- One of three jaws that centre and grip a drill shank of 1.5 to 10 mm in a hand drill chuck. z runs back from the chuck's front face.
- Slides in a 6.00 mm bore leaning 15° to the chuck's axis and crossing it at z = -7.
- Driven by a nut at z 21.08 to 27.92. Its conical thread has one start, 1.5 mm pitch along the chuck's axis and 60° form; the pitch radius is 9.47 mm at z = 21 and grows at 15°. The crests stand 0.35 mm inside the pitch cone.
- With the chuck closed, this jaw's tooth grooves centre on z = 26.2 and steps of 1.5 mm forward. The other two jaws are offset by 0.5 and 1.0 mm.
- Must stop against the nut's front face just past 10 mm opening.
- Room when open: a sleeve of 15.75 mm inner radius; a cover at z = 44.7, with a lip to 43.7 outside 14 mm radius.
- Load: 0.8 kN from the nut, 1.8 kN on the shank.
- 10,000 a year.

The jaw wedges, slides and bears on thread flanks, so it is hardened 42CrMo4. It starts as drawn rod, ground to 5.92 mm while still round, for 0.08 mm of play.

Two facets at 120° let three jaws close together. Between them a land 1.35 mm wide lies parallel to the chuck's axis and touches the shank over about 15 mm. It is ground after hardening. Closed, it stands 0.4 mm from the axis, so the smallest bit is held with range to spare.

The teeth are V grooves in a flat 2.05 mm off the rod's axis. They curve like the smallest turn of the nut, so they clear it over the whole travel. The flat also keeps the open jaw inside the sleeve.

A slot ends the teeth. Its front wall meets the nut at 10.2 mm opening. The length, 36.3 mm, keeps three teeth in the nut when closed and still clears the cover when open.

The part in OpenSCAD (millimetres):

```openscad
/*
Jaw A. The three jaws differ only in their teeth, which start a third of a pitch apart.

The jaw is drawn with z running back along the rod's axis from the face of its tip;
in_chuck() places on it, closed, what is drawn in the chuck, where z runs from the chuck's front face.
*/

$fn = 96;

GROOVE_Z0 = 21;
GROOVE_Z1 = 28;
JAWS = 3;
SLANT = 15;
APEX = -7;  // the axes of the bores meet at z = APEX
JAW_D = 5.92;
JAW_TIP = 2;
FACETS = 120;
CLOSED_D = 0.8;
JAW_GAP = 0.01;
JAW_EDGE = 0.7;
JAW_L = 36.3;
JAW_CREST = 2.05;  // the crests of the teeth lie on a flat, JAW_CREST off the axis
JAW_TEETH = 16;
TOOTH_Z = 3.7;
TOOTH_ARC = 8.5;
STOP_W = 1.5;  // a slot ends the teeth; its front wall is the stop that meets the nut
STOP_DEPTH = 0.9;
SLOPE = tan(SLANT);
PITCH = 1.5;
FLANK = 30;
THREAD_PLAY = 0.07;
THREAD_R = 9.47;
TURNS = 11.7;  // from closed until the jaws' stops meet the nut, at an opening of 10.2
VEE = tan(FLANK);
VEE_H = PITCH / 4 / VEE * (1 - pow(VEE * SLOPE, 2)) + THREAD_PLAY;  // from the pitch cone to the point of a groove
LEAD_ANGLE = atan(PITCH / (2 * PI * (THREAD_R + SLOPE * (GROOVE_Z1 - GROOVE_Z0) / 2)));
NUT_PLAY = 0.08;
NUT_Z0 = GROOVE_Z0 + NUT_PLAY;
STOP_Z = NUT_Z0 - TURNS * PITCH;  // of a closed jaw

function pitch_radius(z) = THREAD_R + (z - GROOVE_Z0) * SLOPE;

// Radius and z, in the chuck, of the point of each groove of a closed jaw.
function jaw_grooves(index) = [
    for (k = [0 : JAW_TEETH - 1])
        let (z = TOOTH_Z + (k + index / JAWS) * PITCH)
            if (z > STOP_Z + STOP_W / 2) [pitch_radius(z) - VEE_H, z]
];

index = 0;

spread = tan(FACETS / 2);
land = (CLOSED_D / 2 - JAW_GAP) * spread;
far = CLOSED_D / 2 + JAW_D / spread;

// The middle of the floor of the stop's slot; its walls are square to the chuck's axis.
stop_r = pitch_radius(STOP_Z) - STOP_DEPTH;
stop_mid = STOP_Z + STOP_W / 2;
stop_height = JAW_TIP + stop_r * sin(SLANT) + (stop_mid - APEX) * cos(SLANT);  // on the jaw

module in_chuck() {
    translate([0, 0, JAW_TIP])
        rotate([0, -SLANT, 0])
            translate([0, 0, -APEX])
                children();
}

// curved like the smallest turn of the nut
module groove() {
    translate([-TOOTH_ARC, 0, 0])
        rotate([0, 0, -30])
            rotate_extrude(angle = 60)
                translate([TOOTH_ARC, 0])
                    polygon([[0, 0], [JAW_D / 2, -JAW_D / 2 * VEE], [JAW_D / 2, JAW_D / 2 * VEE]]);
}

// two facets, and between them the land that grips
module facets() {
    linear_extrude(height = 2 * JAW_L, center = true)
        polygon([
            [CLOSED_D / 2, -land], [far, -land - JAW_D], [-JAW_D, -land - JAW_D],
            [-JAW_D, land + JAW_D], [far, land + JAW_D], [CLOSED_D / 2, land]
        ]);
}

module stop_slot() {
    translate([stop_r, -JAW_D, stop_mid - STOP_W / 2])
        cube([JAW_D, 2 * JAW_D, STOP_W]);
}

module crest_flat() {
    translate([JAW_CREST, -JAW_D / 2, stop_height])
        cube([JAW_D, JAW_D, JAW_L]);
}

module rod() {
    rotate_extrude()
        polygon([
            [0, 0], [JAW_D / 2 - JAW_EDGE, 0], [JAW_D / 2, JAW_EDGE],
            [JAW_D / 2, JAW_L - JAW_EDGE], [JAW_D / 2 - JAW_EDGE, JAW_L], [0, JAW_L]
        ]);
}

module jaw() {
    difference() {
        rod();
        in_chuck() facets();
        in_chuck() stop_slot();
        crest_flat();
        for (place = jaw_grooves(index))
            in_chuck()
                translate([place[0], 0, place[1]])
                    rotate([LEAD_ANGLE, 0, 0])
                        groove();
    }
}

jaw();
```
